- Carries the cable gland on top of a motor's rear housing, and keeps water out.
- Datum: middle of the cap's underside, on the housing's flat top; x across, y rearward.
- Housing: 13 mm openings at x = ±12. The cable uses +12; the other is to be covered. Round each lies an O-ring in a groove from 16 to 18.7 mm across.
- Blind M2.5 threads at (0, -13.3) and (0, 6.5), 4.4 mm deep.
- The flat top reaches x = ±22.5 from y = -10.5 to 11.5, and ±17 further forward.
- PG9 gland: thread 15.2 mm, 8 long, on a washer squeezed to 0.8. Its tip may not pass the underside by 0.7 mm.
- A 100 N sideways knock on the gland, 24 mm above the cap.
- Water jets; the cap must share the housing's earth.
- Tools open in one line; 5,000 a year.

The gland sets the height. Its 8 mm thread less 0.8 of washer gives 7.2 mm, so the tip ends level with the underside and the gland tightens on its washer.

I die-cast the cap in A380 with all draft upward, then face the underside. That gives the O-rings a flat seat and the cap a bare metal contact for earth. At 44 × 20 mm it covers both grooves. One lobe is tapped for the gland. The blind one is hollowed to 14.6 mm, inside its O-ring, under a 2 mm roof.

Between the lobes a 5.5 mm channel sinks the rear screw onto a 2 mm floor. The front screw goes through a full-height lug. Ahead of the rear screw the floor rises to a 4 mm neck. The knock acts about 29 mm above its middle: 2,900 N mm over roughly 11 × 4 mm is 100 MPa, if the neck carries it alone. A380 yields near 160.

The model, in FreeCAD:

```python
"""Terminal cap."""

import math
import FreeCAD as App
import Part
from FreeCAD import Vector

STOCK = 0.4
DRAFT = 1
CORE_DRAFT = 2
CAST_FILLET = 1
CAP_Z, CAP_W, CAP_L, CAP_H, CAP_CORNER, CAP_CHAMFER = 67, 44, 20, 7.2, 1.7, 0.8
CAP_CREASE, CAP_SWEEP = 14, 0.4
CHANNEL_W, CHANNEL_FRONT, LUG_W = 5.5, -8, 6.4
CHANNEL_FLOOR, NECK_H, NECK_L, LOBE_HOLLOW_D, LOBE_ROOF = 2, 4, 12.5, 14.6, 2
FRONT_CAP_SCREW, CAP_HOLE_D = 53.7, 2.8
REAR_CAP_SCREW = 73.5
GLAND_X = 12
PG9_D = 15.2


def drafted(outline, z0, z1, draft):
    """The outline at z0, drawn to z1; a positive draft narrows it on the way."""
    inset = (z1 - z0) * math.tan(math.radians(draft))
    return Part.makeLoft([outline(0, z0), outline(inset, z1)], True, True)


def cap_outline(inset, z):
    x, y = CAP_W / 2, CAP_L / 2
    side = [(CAP_CREASE, -y), (x - CAP_CORNER, CAP_SWEEP - y), (x, CAP_SWEEP + CAP_CORNER - y), (x, y - CAP_CORNER), (x - CAP_CORNER, y)]
    corners = [Vector(a, b, z) for a, b in side + [(-a, b) for a, b in reversed(side)]]
    points = []
    for i, corner in enumerate(corners):
        before = corner - corners[i - 1]
        after = corners[(i + 1) % len(corners)] - corner
        # inward normals of the two sides that meet here
        n1 = Vector(-before.y, before.x, 0).normalize()
        n2 = Vector(-after.y, after.x, 0).normalize()
        points.append(corner + (n1 + n2) * (inset / (1 + n1.dot(n2))))
    return Part.makePolygon(points + points[:1])


def channel_outline(inset, z):
    """The channel, rounded at its front and running out past the back of the cap."""
    x, r = CHANNEL_W / 2 - inset, 1 - inset
    front, back = CHANNEL_FRONT + inset, CHANNEL_FRONT + 2 * CAP_L - inset
    k = r * (1 - math.sqrt(0.5))
    a, b = Vector(-x, back, z), Vector(-x, front + r, z)
    c, d = Vector(-x + r, front, z), Vector(x - r, front, z)
    e, f = Vector(x, front + r, z), Vector(x, back, z)
    return Part.Wire([
        Part.LineSegment(a, b).toShape(),
        Part.Arc(b, Vector(-x + k, front + k, z), c).toShape(),
        Part.LineSegment(c, d).toShape(),
        Part.Arc(d, Vector(x - k, front + k, z), e).toShape(),
        Part.LineSegment(e, f).toShape(),
        Part.LineSegment(f, a).toShape(),
    ])


def neck_outline(inset, z):
    x = CHANNEL_W / 2 + 1 - inset
    y0 = CHANNEL_FRONT - 1 + inset
    y1 = CHANNEL_FRONT - 1 + NECK_L - inset
    return Part.makePolygon([Vector(-x, y0, z), Vector(x, y0, z), Vector(x, y1, z), Vector(-x, y1, z), Vector(-x, y0, z)])


def lug_outline(inset, z):
    r = LUG_W / 2 - inset
    front = FRONT_CAP_SCREW - CAP_Z
    back = 2 * (-CAP_L / 2 - 1.3) - front
    a, b = Vector(-r, front, z), Vector(r, front, z)
    c, d = Vector(r, back, z), Vector(-r, back, z)
    return Part.Wire([
        Part.Arc(a, Vector(0, front - r, z), b).toShape(),
        Part.LineSegment(b, c).toShape(),
        Part.Arc(c, Vector(0, back + r, z), d).toShape(),
        Part.LineSegment(d, a).toShape(),
    ])


def cap_casting():
    """The terminal cap as it leaves the die, parted at its underside."""
    # the chamfer is measured along the drafted sides
    slope = math.tan(math.radians(DRAFT))
    shoulder = CAP_H - CAP_CHAMFER * math.cos(math.radians(DRAFT))
    cap = Part.makeLoft([
        cap_outline(0, -STOCK),
        cap_outline((shoulder + STOCK) * slope, shoulder),
        cap_outline((CAP_H + STOCK) * slope + CAP_CHAMFER, CAP_H),
    ], True, True)
    cap = cap.cut(drafted(channel_outline, CHANNEL_FLOOR, CAP_H + 1, -CORE_DRAFT))
    # before the rear screw the channel is shallower, so that the neck bears a knock on the gland
    cap = cap.fuse(drafted(neck_outline, 0, NECK_H, CORE_DRAFT))
    # the lug ends short of the channel
    lug = drafted(lug_outline, -STOCK, CAP_H, DRAFT)
    lug = lug.cut(Part.makeBox(2 * LUG_W, 2 * LUG_W, CAP_H + 2, Vector(-LUG_W, CHANNEL_FRONT - 0.3, -1)))
    cap = cap.fuse(lug).removeSplitter()
    # the blind lobe is hollow
    roof = CAP_H - LOBE_ROOF
    hollow = Part.makeCone(LOBE_HOLLOW_D / 2, LOBE_HOLLOW_D / 2 - 0.4, roof + STOCK, Vector(-GLAND_X, 0, -STOCK))
    hollow = hollow.makeFillet(CAST_FILLET, [e for e in hollow.Edges if e.CenterOfMass.z > roof - 0.01])
    return cap.cut(hollow)


p = cap_casting()
p = p.cut(Part.makeBox(2 * CAP_W, 4 * CAP_L, 5, Vector(-CAP_W, -2 * CAP_L, -5)))
p = p.cut(Part.makeCylinder(PG9_D / 2, CAP_H + 2, Vector(GLAND_X, 0, -1)))
for y in (FRONT_CAP_SCREW - CAP_Z, REAR_CAP_SCREW - CAP_Z):
    p = p.cut(Part.makeCylinder(CAP_HOLE_D / 2, CAP_H + 2, Vector(0, y, -1)))

result = p.removeSplitter()
Part.show(result)
```
